We need the beam that joins a steering handle to its pivot on a hanging lifter. Only friction holds it up, so its own weight may put no more than 7 N·m on the pivot.

Measure from the pivot's axis toward the grips. A 20 mm sleeve passes across the beam at the pivot, between two side plates whose inner faces are 30 mm apart; both plates are welded on. The beam ends at 970 mm against a flat end plate, and the handle's tube is centred at 994 mm. A control box hangs below on two M5 rivet nuts (7 mm holes) at 757 and 818 mm, 5 mm left of centre. Its 6 mm cable should run protected from about 660 mm to about 95 mm, through grommets for 12 mm holes. Add an M5 earth point near the pivot. The hand load is 250 N, sideways or vertical. Build rate: 150 a year.

A closed tube carries bending both ways and hides the cable. I choose 50 x 30 x 3 mm in 6061-T6, with the 30 mm side across to fit between the plates. From 22 mm behind the pivot to 970 mm in front, it weighs 1.2 kg and puts 5.5 N·m on the pivot. The same tube in steel would put on 16 N·m.

Sideways is the weak direction. At the earth point's 7 mm hole, 110 mm out, 250 N x 0.884 m = 221 N·m gives about 60 MPa. Aluminium softened by nearby welding still yields at about 110 MPa.

It is sawn stock with drilled holes: 20.5 mm through both sides for the sleeve, and two 12 mm grommet holes and two 7 mm rivet-nut holes in the underside only, so the top stays closed to dust. The earth point's 7 mm hole goes through the left side only, as seen from the grips. The beam is powder-coated after welding, with that hole and a 15 mm circle round it masked, because the earth lug needs bare metal.

The part in OpenSCAD (millimetres):

```openscad
// Arm. The pivot's axis is the x axis; the grips lie toward -y, up is +z, and -x is left as seen from the grips.

$fn = 96;

SLEEVE_HOLE = 20.5;
ARM_W = 30;
ARM_H = 50;
ARM_WALL = 3;
ARM_R = 1;
ARM_L = 970;
ARM_TAIL = 22;
GROMMET_D = 12;
GROMMET_Y = [-95, -660];
EARTH_Y = -110;
RIVET_HOLE = 7;
HANGER_SCREW_X = -5;
HANGER_SCREW_Y = [-818, -757];
eps = 1;

// The beam lies along y, from the tail toward the grips.
module beam(length) {
    translate([0, ARM_TAIL, 0])
        rotate([90, 0, 0])
            linear_extrude(length)
                children();
}

difference() {
    beam(ARM_TAIL + ARM_L)
        offset(r = ARM_R)
            square([ARM_W - 2 * ARM_R, ARM_H - 2 * ARM_R], center = true);

    translate([0, eps, 0])
        beam(ARM_TAIL + ARM_L + 2 * eps)
            square([ARM_W - 2 * ARM_WALL, ARM_H - 2 * ARM_WALL], center = true);

    rotate([0, 90, 0])
        cylinder(h = ARM_W + 2 * eps, d = SLEEVE_HOLE, center = true);

    for (y = GROMMET_Y)
        translate([0, y, -ARM_H])
            cylinder(h = ARM_H, d = GROMMET_D);

    // for rivet nuts
    for (y = HANGER_SCREW_Y)
        translate([HANGER_SCREW_X, y, -ARM_H])
            cylinder(h = ARM_H, d = RIVET_HOLE);

    // earth point
    translate([0, EARTH_Y, 0])
        rotate([0, -90, 0])
            cylinder(h = ARM_W, d = RIVET_HOLE);
}
```
